Design the outer cover for a calf band on a right leg. The band is 1 mm aluminium, from z = 314 to 357 above the ankle axis, flat at the back and curved to a strut at each side. The struts have ribs 5.25 mm high, hollow toward the leg.

A clutch hangs at the back from an M6 screw at z = 340. Its seat is 12 mm off the metal, on a spacer 12 mm across that takes the clamping. The clutch has a lug 2.5 mm thick, rounded to 7 mm about the screw, and mustn't swivel. It is pulled down with 200 N in each stride, 19 mm behind the metal, and the thin band can't bear that twist alone.

On the outer side, where the band faces 77° round from the back, a strap buckle 19 mm wide is held by an M5 screw at z = 334, 10.5 mm off the metal, rising 35° toward the back. Ten a year, each to a cast.

The twist is 200 N × 19 mm, nearly 4 N·m. An open strip gives way to that and a closed tube resists it, so the cover is an arch 11 mm deep, glued along the band's edges on lands 2.4 mm wide. Its wall is 0.9 mm and it is open toward the metal, which also lets the powder out. Sintered PA12 suits a fitted shape with bosses and hollows at ten a year.

Toward the sides the arch sinks to the ribs' height and fills out. A gusset then runs down behind each rib to z = 265 and stiffens the corner between band and strut.

At the back a pad stands on a 5 mm web. Two cheeks 2 mm high hold the clutch's lug with 0.2 mm of play, so it can't swivel. The spacer passes through a 12.3 mm hole, and the nylon carries none of the screw's clamping. A solid boss with a pocket for the nut takes the buckle.

The model, in CadQuery:

```python
"""Right band cover."""

import math
import cadquery as cq

OUTER, INNER = -1, 1  # sides of the left leg
CALF = ((0, 120, 41.1, {OUTER: 0, INNER: 0}), (360, 86, 59, {OUTER: 5, INNER: -6}))  # z, back (the band's slope carried on down), half width, middle of each strut
SIDE_HALF, BACK_HALF = 20, 7  # the calf is flat under the struts and under the clutch
FRAME_T, ROLL_R, RIB_HALF, RIB_ANGLE, RIB_FLANK = 1, 10, 18.5, 38, 1.3  # a rib is rolled up the middle of each strut
RIB_RUN = (2 * ROLL_R + FRAME_T) * math.sin(math.radians(RIB_ANGLE)) + RIB_FLANK * math.cos(math.radians(RIB_ANGLE))
RIB_H = (2 * ROLL_R + FRAME_T) * (1 - math.cos(math.radians(RIB_ANGLE))) + RIB_FLANK * math.sin(math.radians(RIB_ANGLE))
BAND_LOW, BAND_TOP, BAND_END = 314, 357, 110
BAND_MIDDLE = (BAND_LOW + BAND_TOP) / 2
STRUT_FOOT, STRUT_HALF, BAND_CORNER_R = 13, 18.5, 14
STRUT_FRONT = {OUTER: [(-STRUT_HALF, STRUT_FOOT), (-16.5, 170), (-14, 290), (-9, 330), (2, 352), (16, BAND_TOP)],
               INNER: [(-STRUT_HALF, STRUT_FOOT), (-21.5, 170), (-24, 290), (-22, 330), (-12, 351), (7, BAND_TOP)]}
STRUT_REAR = {OUTER: [(STRUT_HALF, STRUT_FOOT), (21, 150), (24, BAND_LOW)], INNER: [(STRUT_HALF, STRUT_FOOT), (16, 150), (13.5, BAND_LOW)]}
COVER_DEEP, COVER_WALL, COVER_LAND, GLUE_GAP = 11, 0.9, 2.4, 0.15
COVER_END, COVER_BLEND, COVER_CORE = 81, 28, 69  # bearings: where it ends on the rib, over how much it sinks to the rib's height, how far it is hollow
GUSSET_LOW, GUSSET_INSET = 265, 0.5  # it runs on round each corner and down behind the rib
MOUNT_Z, SPACER = 340, (12, 8.2, 12)  # the clutch's screw clamps it to the band through a metal sleeve: across, bore, long
PAD_FACE, PAD_ROOT, PAD_DROP, PAD_H = (25, 27), (29, 31), 4.5, 5
CHEEK_H, LUG_PLAY, PAD_WEB = 2, 0.2, 5  # the clutch's lug lies between two cheeks of the pad, whose foot stands on a web
SHELL_TOP = 339
PAWL_AT, HOLDER_AT, MOUNT_HOLE = (-26, -11), (-26, -25), (-17, 38.5)
POSTS = [(-14, 27), (-24.5, 27), (-24.5, 18.5)]
POST_R = 3.7
POST_BELT = [(*POSTS[0], POST_R), (-19.25, 33.2, -3.5), (*POSTS[1], POST_R), (-31.5, 22.75, -3.8), (*POSTS[2], POST_R)]
PLATE_BELT = [(-31, 12.5, -4), (-26.5, 4.5, 4.5), (-37, 1.5, -5.5), (*PAWL_AT, 9.3), (-39.5, -21.5, -6.5), (*HOLDER_AT, 6.5), (-9.5, -16.5, -7), (0, 0, 10), (-6, 17, -6)]
LUG_BELT = [(-6.5, 31.5, -4.5), (*MOUNT_HOLE, 7), (-27.5, 34, -3.5)]
STRAP_RISE = 35
BUCKLE_AT, BUCKLE_SEAT = (-61, 334), 11.5
BUCKLE_W = 19
BUCKLE_WALL = 1.5
NUT_FLANGE_T = 1
SLEEVE_NUT = {5: (6.5, 4, 13, 9), 6: (7.5, 8, 16, 11)}  # barrel, its length, flange, across the flange's flats
NUT_PLAY = 0.4
SHORT_SCREW = 6
BUCKLE_GRIP = SHORT_SCREW - NUT_FLANGE_T - BUCKLE_WALL


def ease(t):
    """0 to 1 without a kink."""
    t = min(max(t, 0), 1)
    return t * t * (3 - 2 * t)


def polar(r, angle):
    return (r * math.cos(math.radians(angle)), r * math.sin(math.radians(angle)))


def belt(circles):
    """The face inside a belt that runs anticlockwise round circles (x, y, radius); a negative radius presses it in."""
    runs = []
    for (x0, y0, r0), (x1, y1, r1) in zip(circles, circles[1:] + circles[:1]):
        heading = math.atan2(y1 - y0, x1 - x0) - math.asin((r1 - r0) / math.hypot(x1 - x0, y1 - y0))
        right = cq.Vector(math.sin(heading), -math.cos(heading), 0)
        runs.append((cq.Vector(x0, y0, 0) + right * r0, cq.Vector(x1, y1, 0) + right * r1))
    edges = []
    for (start, end), (following, _) in zip(runs, runs[1:] + runs[:1]):
        edges += [cq.Edge.makeLine(start, end), cq.Edge.makeTangentArc(end, end - start, following)]
    return cq.Face.makeFromWires(cq.Wire.assembleEdges(edges))


def post(plane, d, z0, z1):
    """A round boss or hole along a plane's normal."""
    return cq.Workplane(plane).workplane(offset=z0).circle(d / 2).extrude(z1 - z0)


def on_oval(a, b, bearing, out=0.0):
    """The point of an ellipse that faces along bearing, moved out."""
    c, s = polar(1, bearing)
    reach = math.hypot(a * c, b * s)
    return (a * a / reach + out) * c, (b * b / reach + out) * s


def ruled(ends, z):
    """The point of the line through two ends that lies at a height."""
    return ends[0] + (ends[1] - ends[0]) * ((z - ends[0].z) / (ends[1].z - ends[0].z))


def side_of(bearing):
    return INNER if math.sin(math.radians(bearing)) > 0 else OUTER


def turn_of(bearing):
    return abs((bearing + 180) % 360 - 180)


def calf_skin(bearing, z, out=0.0):
    """The calf: a quarter of an ellipse between the flat at its back and that at each side; on the flats a degree of bearing is a millimetre."""
    side, turn = side_of(bearing), turn_of(bearing)
    facing = 90 * min(max(turn - BACK_HALF, 0) / (90 - SIDE_HALF - BACK_HALF), 1)
    ends = []
    for height, back, half, middles in CALF:
        x, y = on_oval(back - middles[side] - SIDE_HALF, half - BACK_HALF, facing, out)
        ends.append(cq.Vector(middles[side] + x + min(90 - turn, SIDE_HALF), side * (y + min(turn, BACK_HALF)), height))
    return ruled(ends, z)


def smooth(points):
    """A spline with its points evenly spaced in parameter."""
    return cq.Edge.makeSpline(points, parameters=list(range(len(points))))


def seat(bearing, z, out=0.0, rise=0):
    """A plane that lies on the calf and looks outward; its x runs round the leg, turned up by rise."""
    around = calf_skin(bearing + 1, z) - calf_skin(bearing - 1, z)
    normal = around.cross(calf_skin(bearing, z + 1) - calf_skin(bearing, z - 1)).normalized()
    return cq.Plane(calf_skin(bearing, z) + normal * out, around, normal).rotated((0, 0, rise))


BUCKLE_PLANE = seat(*BUCKLE_AT, out=BUCKLE_SEAT, rise=STRAP_RISE)
MOUNT_GRIP = FRAME_T + SPACER[2]
MOUNT_PLANE = seat(0, MOUNT_Z, out=MOUNT_GRIP)  # the clutch leans with the band, in line with the pull on it
CLUTCH = cq.Location(MOUNT_PLANE) * cq.Location(cq.Vector(-MOUNT_HOLE[0], -MOUNT_HOLE[1], 0))


def nut_hole(plane, size, grip):
    """Room for a screw from the plane inward, and for its sleeve nut, whose flange bears grip below, in a pocket that keeps it from turning."""
    barrel, length, flange, flats = SLEEVE_NUT[size]
    bearing_face = cq.Workplane(plane).workplane(offset=-grip)
    pocket = (
        bearing_face.circle((flange + NUT_PLAY) / 2).extrude(-8)
        .intersect(cq.Workplane(plane).workplane(offset=-grip).rect(flats + NUT_PLAY, 2 * flange).extrude(-8))
    )
    return [post(plane, barrel + NUT_PLAY, -grip - 1, -grip + length + 2), post(plane, size + 0.5, -grip, 6), pocket]


def strut_outline(side, inset):
    """One side of the shank frame, drawn in: a strut and half of the calf band."""
    front = [(x + inset, z + (-inset if z > SHELL_TOP else inset if z == STRUT_FOOT else 0)) for x, z in STRUT_FRONT[side]]
    rear = [(x - inset, z + (inset if z in (STRUT_FOOT, BAND_LOW) else 0)) for x, z in STRUT_REAR[side]]
    outline = (
        cq.Workplane("XZ")
        .spline(front, tangents=[(0, 1), (1, 0)])
        .lineTo(BAND_END, BAND_TOP - inset)
        .lineTo(BAND_END, BAND_LOW + inset)
        .lineTo(*rear[-1])
        .threePointArc(rear[1], rear[0])
        .close()
        .val()
    )
    face = cq.Face.makeFromWires(outline)
    corner = cq.Workplane(obj=face).vertices(cq.selectors.NearestToPointSelector((rear[-1][0], 0, rear[-1][1]))).vals()
    return face.fillet2D(BAND_CORNER_R + inset, corner)


def rib_plane(side, z):
    """Across a strut: x forward, y out from the calf."""
    flat = seat(90 * side, z)
    forward = cq.Vector(-1, 0, 0)
    return cq.Plane(flat.origin, forward, forward.cross(flat.zDir))


def rib_face(side, out):
    """Under a strut's rib, so far out from its inside, from the calf's flat behind it to the front."""
    foot, crown = ROLL_R + FRAME_T - out, ROLL_R + out
    rib = cq.Workplane(rib_plane(side, BAND_LOW)).moveTo(-SIDE_HALF, out).lineTo(-RIB_HALF, out)
    heading = 0
    for radius, turn, flat in ((foot, 1, RIB_FLANK), (crown, -1, 2 * (RIB_HALF - RIB_RUN)), (crown, -1, RIB_FLANK), (foot, 1, SIDE_HALF)):
        chord = 2 * radius * math.sin(math.radians(RIB_ANGLE / 2))
        rib = rib.tangentArcPoint(polar(chord, heading + turn * RIB_ANGLE / 2))
        heading += turn * RIB_ANGLE
        rib = rib.polarLine(flat, heading)
    return cq.Face.makeFromWires(rib.line(0, -RIB_H).lineTo(-SIDE_HALF, out - RIB_H).close().val())


def band_section(z, out=0.0):
    """The flat at the back, and the quarter on each side of it."""
    quarters = [smooth([calf_skin(side * bearing, z, out) for bearing in range(BACK_HALF, 91 - SIDE_HALF, 3)]) for side in (OUTER, INNER)]
    return [cq.Edge.makeLine(*[quarter.startPoint() for quarter in quarters]), *quarters]


def cover_section(bearing, hollow=False):
    """Across the band's cover: an arch on the band, which sinks to the ribs' height and fills out toward the struts."""
    base, half, high = FRAME_T + GLUE_GAP, (BAND_TOP - BAND_LOW) / 2 - GUSSET_INSET, ease((COVER_END - abs(bearing)) / COVER_BLEND)
    deep, fullness, sunk = RIB_H + (COVER_DEEP - RIB_H) * high, 6 - 3.8 * high, 0.6
    if hollow:
        half, deep, fullness, sunk = half - COVER_LAND, deep - COVER_WALL, fullness + 0.5, 2
    arch = [calf_skin(bearing, BAND_MIDDLE + half * s, base - sunk + (deep + sunk) * round(c, 9) ** (1 / fullness)) for c, s in (polar(1, angle) for angle in (-90, -85, -75, -60, -40, -20, 0, 20, 40, 60, 75, 85, 90))]
    return cq.Wire.assembleEdges([smooth(arch), cq.Edge.makeLine(arch[-1], arch[0])])


def gusset(side):
    """It fills the hollow behind a rib, from the band down the strut, and runs out below."""
    def section(z, high):
        return cq.Wire.makePolygon([calf_skin(side * bearing, z, out) for bearing, out in ((COVER_END - 0.2, 0), (COVER_END - 0.2, FRAME_T + RIB_H), (90 - SIDE_HALF, FRAME_T + high), (50, FRAME_T + 1.5), (50, -1))], close=True)

    fill = cq.Solid.makeLoft([section(GUSSET_LOW, 1.2), section(BAND_LOW - 25, RIB_H), section(BAND_MIDDLE - 8, RIB_H)], True)
    strut = cq.Solid.extrudeLinear(strut_outline(side, GUSSET_INSET), cq.Vector(0, 90 * side, 0))
    return cq.Workplane(obj=fill).intersect(cq.Workplane(obj=strut))


def frame_outside():
    """All that lies under the glue on the band and the ribs."""
    out = FRAME_T + GLUE_GAP

    def section(z):
        band = band_section(z, out)
        corners = [band[1].endPoint(), *[calf_skin(side * (90 + SIDE_HALF), z, out) for side in (OUTER, INNER)], band[2].endPoint()]
        return cq.Wire.assembleEdges([*band, *[cq.Edge.makeLine(a, b) for a, b in zip(corners, corners[1:])]])

    frame = cq.Workplane(obj=cq.Solid.makeLoft([section(z) for z in (GUSSET_LOW - 10, BAND_TOP + 10)], True))
    for side in (OUTER, INNER):
        run = (calf_skin(90 * side, 1) - calf_skin(90 * side, 0)).normalized() * (BAND_TOP - GUSSET_LOW)
        rib = cq.Solid.extrudeLinear(rib_face(side, out - 0.05).translate(run * -1), run * 2)
        frame = frame.union(cq.Workplane(obj=rib))
    return frame


def pad_outline(z, size, radius):
    """The clutch's pad at a height over its seat."""
    outline = cq.Workplane(MOUNT_PLANE).workplane(offset=z).center(0, -PAD_DROP).rect(*size).val()
    return outline.fillet2D(radius, outline.Vertices())


def band_cover():
    """Glued on the calf band, it makes a tube of it, stiffens its corners, and carries the buckle and the clutch's pad."""
    band_w = BAND_TOP - BAND_LOW
    core = (
        cq.Workplane(obj=cq.Solid.makeLoft([cover_section(bearing, hollow=True) for bearing in range(-COVER_CORE, COVER_CORE + 1, 3)]))
        .cut(post(MOUNT_PLANE, SPACER[0] + 3, -2 * MOUNT_GRIP, 0))
        .cut(post(BUCKLE_PLANE, BUCKLE_W - 2, -2 * BUCKLE_SEAT, 0))
        .cut(cq.Workplane(MOUNT_PLANE).center(0, -band_w / 2).rect(PAD_WEB, band_w).extrude(-2 * MOUNT_GRIP))
    )
    pad = cq.Solid.makeLoft([pad_outline(-PAD_H, PAD_ROOT, 9), pad_outline(CHEEK_H, PAD_FACE, 6)])
    cover = (
        cq.Workplane(obj=cq.Solid.makeLoft([cover_section(bearing) for bearing in range(-COVER_END, COVER_END + 1, 3)]))
        .union(gusset(OUTER))
        .union(gusset(INNER))
        .union(cq.Workplane(obj=pad))
        .union(post(BUCKLE_PLANE, BUCKLE_W - 2, FRAME_T + 1 - BUCKLE_SEAT, 0))
        .cut(core)
        .cut(frame_outside())
    )
    for hole in [post(MOUNT_PLANE, SPACER[0] + 2 * GLUE_GAP, -2 * MOUNT_GRIP, 1), *nut_hole(BUCKLE_PLANE, 5, BUCKLE_GRIP)]:
        cover = cover.cut(hole)
    return cover


def inner_plate_outline(grow=0.0):
    return belt([(x, y, r + grow) for x, y, r in POST_BELT[:1] + LUG_BELT + POST_BELT[2:] + PLATE_BELT])


blank = band_cover().mirror("XZ")
lug = cq.Solid.extrudeLinear(inner_plate_outline(LUG_PLAY).moved(CLUTCH), MOUNT_PLANE.zDir * (2 * CHEEK_H))

result = blank.cut(cq.Workplane(obj=lug))
```
